Each crawler track of the robot is built as a unit on one upright plate, which is then bolted to the body. Design that plate; 400 a year.

Datum is the drive axis, x rearward, z up, in mm.
- Drive: flange bearing with two M6 at x ±24; its turning ring is 19 across.
- Roller carrier: M10 stud at (220, 31), and two 5 mm dowels at (150, -9.5) and (290, -9.5) that keep it level.
- Idler: 10 mm axle end at (440, 0), adjustable 22 forward and 5 rearward; its bracket is held by an M4 screw at (472, 0).
- Body: four M6 at x 85 and 355, z -7 and 37.

The glass is at z -55, a deck at z 65, end walls at x -92 and 550. The track carries 190 N. Water and grit get in.

All the interfaces lie in one plane, so a flat plate does the job: 5052 aluminium, 4 mm thick, laser-cut and anodised. It is 540 x 68 mm, from z -19 to 49, which takes in every hole and stays 36 mm off the glass.

The drive bearing gets a 20 mm window, so its 19 mm ring turns free. The idler gets a slot 10.5 mm wide with 27 mm of travel. The M4 hole is 5.4 mm for a self-clinching nut, because nobody can hold a loose nut behind the belt.

A laser-cut hole is not good enough for the dowels. These two are reamed to 5 H7 after anodising, whose layer would narrow a finished hole by about 0.01 mm, nearly the whole tolerance. At 140 mm apart they fix the carrier's angle, which a single stud could not.

Grit would collect between the plate and the belt. Two slots of 90 x 30 mm, placed between the dowels and the upper edge, let it out.

CAD program (FreeCAD, mm):

```python
"""Inner plate, drawn flat: x to the rear from the robot's middle, y up from the glass. The drive axis, the brief's datum, is at (-229, 55)."""

import FreeCAD as App
import Part
from FreeCAD import Vector

PLATE = 4
CLEAR = {3: 3.4, 4: 4.5, 5: 5.5, 6: 6.6, 8: 9, 10: 10.5}  # clearance holes
CLINCH = {4: (5.4, 7.9, 2), 6: (8.7, 11, 4)}  # self-clinching nuts: hole, body, height
KFL001 = dict(bore=12, ring=19, boss=38, bolts=48, length=63, flange=5.5, height=16)
RAIL_Z = 36
AXLE_WINDOW = 20
PULLEY_D = 100
BELT_BACK = 5
DRIVE_X, AXLE_SPAN, AXLE_Z = -229, 440, PULLEY_D / 2 + BELT_BACK
IDLER_X, MID_X = DRIVE_X + AXLE_SPAN, DRIVE_X + AXLE_SPAN / 2
INNER_PLATE_X, INNER_PLATE_TOP = (-270, 270), 104
SPACERS = [(MID_X + dx, z) for dx in (-135, 135) for z in (48, 92)]
AXLE_SPIGOT = (10, 12)
TENSION = (-22, 5)  # the idler's slot about its place; run in, it frees 44 of belt, and the belt's guide rib needs 38 to cross the pulleys' rims
TUG_SCREW_X = 32
CARRIER_Z = 86
DOWEL = (5, 10)
DOWEL_SPAN = 140
DOWEL_Z = 45.5


def hole(x, y, diameter):
    """A round cutter through the plate."""
    return Part.makeCylinder(diameter / 2, PLATE + 2, Vector(x, y, -1))


def slot(x1, x2, y, width):
    """A slot cutter through the plate, its end arcs centred at x1 and x2."""
    r = width / 2
    a, b = Vector(x1, y - r, -1), Vector(x2, y - r, -1)
    c, d = Vector(x2, y + r, -1), Vector(x1, y + r, -1)
    wire = Part.Wire([
        Part.LineSegment(a, b).toShape(),
        Part.Arc(b, Vector(x2 + r, y, -1), c).toShape(),
        Part.LineSegment(c, d).toShape(),
        Part.Arc(d, Vector(x1 - r, y, -1), a).toShape(),
    ])
    return Part.Face(wire).extrude(Vector(0, 0, PLATE + 2))


def axle_holes():
    """The seats of drive, carrier and idler."""
    holes = [hole(DRIVE_X, AXLE_Z, AXLE_WINDOW)]
    for side in (-1, 1):
        holes.append(hole(DRIVE_X + side * KFL001["bolts"] / 2, AXLE_Z, CLEAR[6]))
    holes.append(hole(MID_X, CARRIER_Z, CLEAR[10]))
    holes.append(slot(IDLER_X + TENSION[0], IDLER_X + TENSION[1], AXLE_Z, CLEAR[AXLE_SPIGOT[0]]))
    holes.append(hole(IDLER_X + TUG_SCREW_X, AXLE_Z, CLINCH[4][0]))
    return holes


plate = Part.makeBox(
    INNER_PLATE_X[1] - INNER_PLATE_X[0], INNER_PLATE_TOP - RAIL_Z, PLATE, Vector(INNER_PLATE_X[0], RAIL_Z, 0)
)
plate = plate.makeFillet(8, [e for e in plate.Edges if e.BoundBox.ZLength > PLATE / 2])

cutters = axle_holes()
cutters += [hole(x, z, CLEAR[6]) for x, z in SPACERS]
for side in (-1, 1):
    x = MID_X + side * 150 / 2
    cutters.append(slot(x - 30, x + 30, (RAIL_Z + INNER_PLATE_TOP) / 2, 30))  # lets the dirt out
for side in (-1, 1):
    cutters.append(hole(MID_X + side * DOWEL_SPAN / 2, DOWEL_Z, DOWEL[0]))  # H7

result = plate.cut(cutters)
Part.show(result)
```
